Coolant must not enter a servo motor's encoder cover where the plastic signal receptacle is screwed on, and this seal closes that joint. The receptacle's flange is 24.8 × 17.4 mm with 2.5 mm corners and only 1.2 mm thick; it sits in a 25 × 17.6 mm pocket and stops on two 4.4 mm round pads, which hold it 1.15 mm above the pocket floor. From the pocket's centre the pads, each with its screw, lie at (6.8, −2) and (−6.8, 2) mm, and a 6.8 × 8 mm window opens in the middle, so all of these must lie inside the seal. It works at close to 100 °C, and 50,000 are needed a year.

Two small screws and a 1.2 mm plastic flange cannot press hard, so the seal has to be soft to close. A flat rubber sheet filling the pocket would have nowhere to bulge and would bow the flange. I use a ring of round cord, which spreads sideways as it is squeezed; I estimate about 56 N in all, still to be tested.

The cord is 1.5 mm thick. Closed to 1.15 mm, it is squeezed by 23%. The ring measures 24.8 × 17.4 mm outside and lies along the pocket's wall, which keeps it in place during assembly and puts both screws and the window inside the seal.

The material is nitrile of 60 Shore A, which resists coolant and oil but has little margin at 100 °C. It is compression moulded, with the mould parted round the cord's middle, so that flash stays off both sealing bands.

CAD program (OpenSCAD, mm):

```openscad
// Receptacle gasket.

$fn = 96;

GASKET_T = 1.5;
SIGNAL_FLANGE = [24.8, 17.4, 1.2];
SIGNAL_FLANGE_R = 2.5;

// Points [x, y, direction of the outward normal], counter-clockwise
function signal_flange_outline(grow = 0) =
    let (
        r = SIGNAL_FLANGE_R + grow,
        cx = SIGNAL_FLANGE[0] / 2 - SIGNAL_FLANGE_R,
        cy = SIGNAL_FLANGE[1] / 2 - SIGNAL_FLANGE_R,
        corners = [[cx, cy], [-cx, cy], [-cx, -cy], [cx, -cy]],
        steps = $fn / 4
    )
    [for (q = [0:3], i = [0:steps])
        let (a = 90 * (q + i / steps))
        [corners[q][0] + r * cos(a), corners[q][1] + r * sin(a), a]];

// Round cord of diameter d along a closed, flat path
module cord(path, d) {
    n = len(path);
    m = $fn;
    points = [for (p = path, j = [0:m - 1])
        let (b = 360 * j / m, out = d / 2 * cos(b))
        [p[0] + out * cos(p[2]), p[1] + out * sin(p[2]), d / 2 * sin(b)]];
    faces = [for (i = [0:n - 1], j = [0:m - 1])
        let (
            i2 = (i + 1) % n,
            j2 = (j + 1) % m,
            p00 = i * m + j,
            p01 = i * m + j2,
            p11 = i2 * m + j2,
            p10 = i2 * m + j
        )
        each [[p00, p01, p11], [p00, p11, p10]]];
    polyhedron(points = points, faces = faces, convexity = 4);
}

module receptacle_gasket() {
    // A moulded ring of round cord, 60 Shore A, that lies along the wall of the receptacle's seat
    centre_line = signal_flange_outline(-GASKET_T / 2);
    cord(centre_line, GASKET_T);
}

receptacle_gasket();
```
